An 84 kg cargo drone lands on four rigid legs, so its feet must do all the cushioning.

- The leg ends in a flat round sole, 70 mm across and 42 mm above the ground. This sole is the datum.
- A boss 16 mm across stands 12 mm down from its middle, with an M6 thread for a screw and a 22 mm washer.
- On one side the skid tube's socket, 44 mm across, runs out level over the sole's edge. Its underside is 8 mm above the sole.
- The screw's head must stay clear of the ground.
- Standing load: 206 N a foot.
- Landing at 1 m/s: 10.5 J a foot. The peak should stay near 1.75 kN, which takes about 12 mm of travel.
- Grass, gravel, concrete, rain and sun.
- 240 feet a year, replaceable with one tool.

Solid rubber would be too stiff for 12 mm of travel, so the foot is hollow. A ring-shaped room, 36 mm high, leaves an outer wall about 13 mm thick and a thin inner ring. The lower edge is rounded to 12 mm. First contact is therefore on two narrow rings, and the outer one spreads as the load grows.

I make it 128 mm across and 50 mm high, compression-moulded in EPDM, which stands weather and sunlight. The hollows open downward and leave the mould without side cores.

The top has a recess 71 mm across that locates the leg's sole. Under it, a 12 mm web takes the boss in a 15.6 mm hole, and screw and washer hold it from below. They lie in a bore whose web is 30 mm above the ground. Four rows of shallow dimples run round the side. The rim stands 8 mm above the sole, so it just touches the skid tube's socket, which presses on it as the foot sinks. The energy taken and the travel are still to be tested, with that socket in place.

CAD program (build123d, mm):

```python
"""Foot; origin on the ground under its middle, +z up. The leg's sole, the brief's datum, lies at z = 42."""

import math
from build123d import *

def polar(r, angle):
    return r * math.cos(math.radians(angle)), r * math.sin(math.radians(angle))


def ring_of(r, count, first=0):
    return [polar(r, first + 360 * k / count) for k in range(count)]


FOOT_R, FOOT_H, FOOT_SEAT, FOOT_WEB = 64, 50, 42, 30


def outline(points, radius=0):
    """A face from its corners; a third number is that corner's radius."""
    if sum(a[0] * b[1] - b[0] * a[1] for a, b in zip(points, [*points[1:], points[0]])) < 0:
        points = points[::-1]
    face = Face(Wire.make_polygon([p[:2] for p in points]))
    radii = {p[:2]: p[2] if len(p) > 2 else radius for p in points}
    for r in set(radii.values()) - {0}:
        face = face.fillet_2d(r, [v for v in face.vertices() if any(q == r and math.dist(p, (v.X, v.Y)) < 1e-6 for p, q in radii.items())])
    return face


def section(points, radius=0):
    """Half of a round piece, from (radius, height) corners."""
    return Plane.XZ * outline(points, radius)


def solid_section(points):
    return section([(0, points[0][1]), *points, (0, points[-1][1])])


def rod(d, z0, z1, mode=Mode.ADD):
    with Locations((0, 0, (z0 + z1) / 2)):
        Cylinder(d / 2, abs(z1 - z0), mode=mode)


FOOT_ROUND = 22


def foot_outside():
    with BuildPart() as foot:
        revolve(section([(0, 0, 0), (FOOT_R, 0, 12), (FOOT_R, FOOT_H, FOOT_ROUND), (0, FOOT_H, 0)]), Axis.Z)
        dimples = [(FOOT_R + 1.6, 15), (FOOT_R + 1.6, 25), *((FOOT_R - FOOT_ROUND + x, FOOT_H - FOOT_ROUND + z) for x, z in (polar(FOOT_ROUND + 1.6, 18), polar(FOOT_ROUND + 1.6, 46)))]
        with Locations(*((x, y, z) for row, (r, z) in enumerate(dimples) for x, y in ring_of(r, 24, 3.75 + 7.5 * (row % 2)))):
            Sphere(3, mode=Mode.SUBTRACT)
        rod(71, FOOT_SEAT, FOOT_H, Mode.SUBTRACT)
    return foot.part


def foot_hollows():
    with BuildPart() as hollows:
        revolve(section([(19, 0, 0), (51, 0, 0), (50, 36, 8), (20, 36, 8)]), Axis.Z)
        revolve(solid_section([(14, 0), (13, FOOT_WEB), (7.8, FOOT_WEB), (7.8, FOOT_SEAT)]), Axis.Z)
    return hollows.part


with BuildPart() as foot:
    add(foot_outside())
    add(foot_hollows(), mode=Mode.SUBTRACT)

result = foot.part
```
